- Purpose: joins one end of a row of AA cells to a wire in a battery toy. Two per toy, one for the plus end and one for the minus end; 120,000 a year, preferably one part for both.
- Datum: centre of the cell's pole.
- Plus pole: a nub 5.1 mm across presses on the contact.
- Minus pole: a coil spring, 4.8 mm outside with 0.5 mm wire, is soldered on and must be centred.
- Pocket: 12.4 mm wide and 0.5 mm thick, open toward the battery door, whose inner face is 7.7 mm from the datum.
- Bay floor: 7.2 mm from the datum on the other side, 1.6 mm thick, with a slot 3.2 x 1.2 mm to the wiring side. A thin wire is soldered there.
- The contact must not lift out when cells are changed.
- Current: 0.6 A in play. Damp hands and leaking cells are to be expected.

One stamping serves both poles because its dimple does two jobs. It stands 0.7 mm proud to meet the plus nub, and its 3.6 mm foot centres the spring's 3.8 mm bore.

The plate is 12 x 14 mm of 0.3 mm steel, which slides into the pocket with 0.2 mm to spare on each side. Mild steel DC01 is cheap, blanks and forms in one die, and takes solder once nickel plated; the nickel also guards it from damp.

A tail 2.6 mm wide passes through the floor's slot. It is bent over by 60 degrees just beyond the floor, so the contact cannot lift out with a cell. A 1.2 mm eye near the tail's end holds the wire for soldering. All corners are rounded to 0.5 mm.

The part in build123d (millimetres):

```python
"""End contact, drawn as fitted: the tail is bent only once it is through the floor's slot.

The origin is on the axis of the cell's pole, at the plate's back, 1 mm behind the plus pole's face. +z points to the cell, +y to the battery door.
"""

import math
from build123d import *

WALL = 1.6
CELL_D = 14.3
CELL_PITCH = 15.4
BAY_Y = 25.6
CELL_Y = BAY_Y + CELL_D / 2 + 0.05
CONTACT_T, CONTACT_W, CONTACT_H, DIMPLE_TOP, DIMPLE_H = 0.3, 12, 14, 2.2, 0.7
CONTACT_CORNER, TAIL_W, TAIL_L, EYE_D, EYE_FROM_END = 0.5, 2.6, 6, 1.2, 1.5
TAIL_ROOT, TAIL_BEND = CELL_Y - BAY_Y + WALL + 0.1, 60  # each contact's tail is bent over behind the bay's floor
UP = (Align.CENTER, Align.CENTER, Align.MIN)
FRONT_HALF = Solid.make_box(200, 100, 300, Plane((-100, -100, -10)))


def tail_hinge():
    """The line about which a contact's tail is bent, one thickness above the plate."""
    return Axis((0, -TAIL_ROOT, 2 * CONTACT_T), (-1, 0, 0))


bent = True
poles = 1
bent = bent

with BuildPart() as part:
    with BuildSketch() as flat:
        Rectangle(CONTACT_W + (poles - 1) * CELL_PITCH, CONTACT_H)
        Rectangle(TAIL_W, CONTACT_H / 2 + TAIL_L, align=(Align.CENTER, Align.MAX))
        fillet(flat.vertices(), CONTACT_CORNER)
        if poles == 1:
            with Locations((0, EYE_FROM_END - CONTACT_H / 2 - TAIL_L)):
                Circle(EYE_D / 2, mode=Mode.SUBTRACT)
    extrude(amount=CONTACT_T)
    for z, mode in ((CONTACT_T, Mode.ADD), (0, Mode.SUBTRACT)):
        with Locations((0, 0, z)), GridLocations(CELL_PITCH, 0, poles, 1):
            Cone(DIMPLE_TOP / 2 + DIMPLE_H, DIMPLE_TOP / 2, DIMPLE_H, align=UP, mode=mode)
    if bent:
        arc = 1.5 * CONTACT_T * math.radians(TAIL_BEND)
        tip = part.part & Pos(0, -TAIL_ROOT - arc, 0) * FRONT_HALF
        add(Pos(0, -TAIL_ROOT, 0) * FRONT_HALF, mode=Mode.SUBTRACT)
        revolve(part.faces().sort_by(Axis.Y)[0], tail_hinge(), TAIL_BEND)
        add((Pos(0, arc, 0) * tip).rotate(tail_hinge(), TAIL_BEND))

result = part.part
```
